A small motor cube for children is switched on, and stopped, by one push button in its cover. This part passes the finger's push to a switch on the circuit board.

Heights are from the board's top face, positions from the switch's centre.

- Switch: body 5.2 mm square and 1.1 high; 2 mm plunger with its top at 1.5; 0.25 travel at 1.6 N.
- Cover: inner face at 3.0, outer face at 4.5, with a 6.0 mm square hole of 1.9 corner radius over the switch.
- Board: 1 mm thick, with two 1.7 mm holes at 3.7 either side.
- Light slits in the cover start 4.8 to either side and stay clear.
- It must never hold the switch down, must not fall out, and must stay in place while the cover is being fitted.
- Easy to find by eye and finger, in dry rooms.
- 60,000 a year.

The main risk is a button that the cover clamps onto its switch. So it rests on the plunger, and its flange stays 0.25 mm below the cover; tolerances that add up to less than this gap cannot press the switch.

The flange is 9 x 7.2 x 1 mm, larger than the 6.0 mm hole on every side, so the button cannot come out. The head is 5.6 mm square, which leaves 0.2 mm all round, and stands 0.15 mm proud of the cover. Its top edge is rounded by 0.3 mm.

A 2 mm stud under the flange meets the plunger. Two 1.2 mm legs reach through the board's holes, with 0.5 mm of play. They keep the button upright and square until the cover is on, and slide freely through the 0.25 mm stroke.

It is moulded in yellow ABS, which shows against a dark housing. The mould parts on top of the flange, so the parting line is hidden under the cover.

The model, in OpenSCAD:

```openscad
// Button.
// It rests on the switch with its flange 0.25 clear of the cover, so that smaller
// tolerances cannot hold the switch down. Two legs in the board keep it there until
// the cover is on.
// z = 0 is the flange's top, 2.75 above the board's top face; the z axis runs through
// the switch's centre.

$fn = 96;

DRAFT = 0.6; // degrees, on the legs
LEAD = 0.3; // chamfer of the legs' tips, and rounding of the head's top edge
EDGE = 38;
WALL = 1.5;
HALF = EDGE / 2;
INNER = HALF - WALL;
BUTTON = 5.6;
BUTTON_R = 1.7;
BUTTON_PROUD = 0.15;
BUTTON_FLANGE = [9, 7.2];
BUTTON_FLANGE_T = 1;
BUTTON_LASH = 0.25;
BUTTON_LEG = 1.2;
BUTTON_LEG_PITCH = 7.4;
BOARD_Z = 14.5;
BOARD_T = 1;
BOARD_UNDER = BOARD_Z - BOARD_T;
SWITCH_H = 1.5;
SWITCH_STEM = 2;
eps = 0.01;

module head() {
    height = BUTTON_LASH + WALL + BUTTON_PROUD;
    c = BUTTON / 2 - BUTTON_R;
    hull()
        for (x = [-c, c], y = [-c, c])
            translate([x, y, 0])
                rotate_extrude()
                    polygon(concat(
                        [[0, -eps], [BUTTON_R, -eps]],
                        [for (i = [0:16]) let (a = i * 90 / 16)
                            [BUTTON_R - LEAD + LEAD * cos(a), height - LEAD + LEAD * sin(a)]],
                        [[0, height]]
                    ));
}

module flange() {
    translate([0, 0, -BUTTON_FLANGE_T])
        linear_extrude(BUTTON_FLANGE_T)
            offset(r = BUTTON_R)
                square([BUTTON_FLANGE[0] - 2 * BUTTON_R, BUTTON_FLANGE[1] - 2 * BUTTON_R], center = true);
}

module stem() {
    length = INNER - BUTTON_LASH - BOARD_Z - SWITCH_H;
    translate([0, 0, -length])
        cylinder(d = SWITCH_STEM, h = length);
}

// From z = 0 down, with a drafted side and a chamfered tip
module leg() {
    length = INNER - BUTTON_LASH - BUTTON_FLANGE_T - BOARD_UNDER;
    r = BUTTON_LEG / 2;
    tip_r = r - length * tan(DRAFT);
    rotate_extrude()
        polygon([
            [0, eps],
            [r, eps],
            [r, 0],
            [tip_r + LEAD * sin(DRAFT), -length + LEAD * cos(DRAFT)],
            [tip_r - LEAD, -length],
            [0, -length]
        ]);
}

union() {
    head();
    flange();
    stem();
    for (x = [-1, 1] * BUTTON_LEG_PITCH / 2)
        translate([x, 0, -BUTTON_FLANGE_T])
            leg();
}
```
